The hand squeezes this handle, with up to 300 N, to lock a pair of filter pliers. Taking its pivot on the jaw as datum, with x rearward and y toward the other handle, it straddles a 6.9 mm thick jaw there, a 7 mm thick strut pivoted at (22, 10.6) and a 6.8 mm wide release lever pivoted at (65.9, 8); the first two turn on 4.9 mm rivets and pass 2.8 kN between them, the lever on a 2.9 mm one. The lever's nose rests on the handle at (40.7, 4.2) with about 45 N, and its finger end, 12 mm wide, about 108 mm behind the datum and 7 mm above it, must be free to swing 11 mm toward the handle. It works in oil and damp, 100,000 are made a year, and the presses need an inside bend radius of 1.5 times the sheet.

Three pieces turn inside this handle, so it is a channel, open toward the other handle and 7.4 mm wide inside. I press it from 2 mm C45, pierce it, harden it and plate it. The corners have 3 mm inside radius, just the 1.5 times the sheet that the presses need.

At the front the walls run out into two ears of 5.9 mm radius astride the jaw. The floor falls away there and leaves the ears flat. Between the two main pivots the walls carry the 2.8 kN: 1,400 / (4.2 × 2) = 167 MPa of bearing where the rivet's 4.2 mm tail sits in the smaller hole.

The floor arches up to meet the lever's nose, so no separate stop is needed. Behind the lever's pivot the walls drop to a shallow, round-ended spoon, which lets the finger end swing down.

Each main pivot has a 5 mm hole in one wall and a 4.3 mm hole in the other, for a stepped rivet that can't squeeze the walls together. The lever's holes are 3 mm in both.

The part in CadQuery (millimetres):

```python
"""Moving handle. The origin is the jaw's pivot in the other handle; the brief's datum is PIVOT_B, and x and y run as in the brief."""

from math import cos, radians, sin
import cadquery as cq


def polar(centre, radius, angle):
    return centre[0] + radius * cos(radians(angle)), centre[1] + radius * sin(radians(angle))


PIVOT_B = (-2.7, -26)  # moving handle on the moving jaw
PIVOT_C = (19.3, -15.4)  # strut in the moving handle, 1 past the line from B to the strut's far end
PIVOT_E = (63.2, -18)  # release lever in the moving handle
HOLE_D = 5
LEVER_HOLE_D = 3
TAIL_HOLE_D = 4.3  # a pivot's shoulder stands on the far wall round this hole, so that setting it can't pinch the joint
SHEET = 2
HANDLE_W = 11.4
CROWN = 0.4
MOVING_CORNER_R = 5
MOVING_END, TAIL_L, EAR_R = 108.5, 7, 5.9
MOVING_BACK = [(-11, -37.5, 0), (4.9, -37.5, 5), (7.1, -30.9, 5), (33.3, -22, 60), (82, -30.6, 150), (104, -32.9, 20), (112, -31.2, 0),
               (112, 0, 0), (-11, 0, 0)]  # ahead of the floor it falls away, and leaves the ears flat
EAR = [(*polar(PIVOT_B, EAR_R, -66), 0), polar(PIVOT_B, EAR_R, 205), (*polar(PIVOT_B, EAR_R, 116), 0)]
MOVING_SIDE = [*EAR, (18, -9.2, 20), (50, -12.3, 50), (63, -13, 18), (84, -27, 30), (112, -30.3, 0), (112, -40, 0),
               (10.5, -40, 0), (6.5, -28.2, 1.5)]
THROUGH = 100


def outline(points):
    """A closed wire of lines and arcs, with its corners rounded."""
    path = cq.Workplane("XY").moveTo(*points[0][:2])
    for before, point in zip(points, points[1:]):
        if len(before) == 2:
            path = path.threePointArc(before, point[:2])
        elif len(point) == 3:
            path = path.lineTo(*point[:2])
    wire = path.close().val()
    for x, y, r in (p for p in points if len(p) == 3 and p[2]):
        corner = min(wire.Vertices(), key=lambda v: (v.Center() - cq.Vector(x, y, 0)).Length)
        wire = wire.fillet2D(r, [corner])
    return wire


def slab(wire, half):
    """The wire's inside, extruded by half to each side of the middle plane."""
    return cq.Workplane("XY").add(wire).toPending().extrude(2 * half).translate((0, 0, -half))


def pivot_holes(*places):
    """What is pierced for pivot rivets: the shank's hole in the near wall, and the tail's in the far one."""
    shanks = cq.Workplane("XY").pushPoints(places).circle(HOLE_D / 2).extrude(HANDLE_W)
    tails = cq.Workplane("XY").pushPoints(places).circle(TAIL_HOLE_D / 2).extrude(-HANDLE_W)
    return shanks.union(tails)


def moving_trough(wall=0):
    """The arched body of the moving handle; with a wall, the room inside it."""
    wire = outline(MOVING_BACK)
    if wall:
        wire = wire.offset2D(-wall, "intersection")[0]
    return (
        slab(wire, HANDLE_W / 2 - wall)
        .faces("|Z")
        .edges()
        .filter(lambda e: e.BoundingBox().ymax < PIVOT_C[1])
        .fillet(MOVING_CORNER_R - wall)
    )


def tail_plan(end, width):
    """A channel with a round tail, seen from its back."""
    half = (width + CROWN) / 2
    return (
        cq.Workplane("XZ")
        .moveTo(-end - TAIL_L, -half)
        .lineTo(end - TAIL_L, -half)
        .ellipseArc(TAIL_L, half, -90, 0)
        .ellipseArc(TAIL_L, half, 0, 90)
        .lineTo(-end - TAIL_L, half)
        .close()
    )


lever_hole = cq.Workplane("XY", origin=(*PIVOT_E, -HANDLE_W)).circle(LEVER_HOLE_D / 2).extrude(2 * HANDLE_W)

result = (
    moving_trough()
    .cut(moving_trough(SHEET))
    .intersect(slab(outline(MOVING_SIDE), HANDLE_W))
    .intersect(tail_plan(MOVING_END, HANDLE_W).extrude(THROUGH))
    .cut(pivot_holes(PIVOT_B, PIVOT_C))
    .cut(lever_hole)
)
```
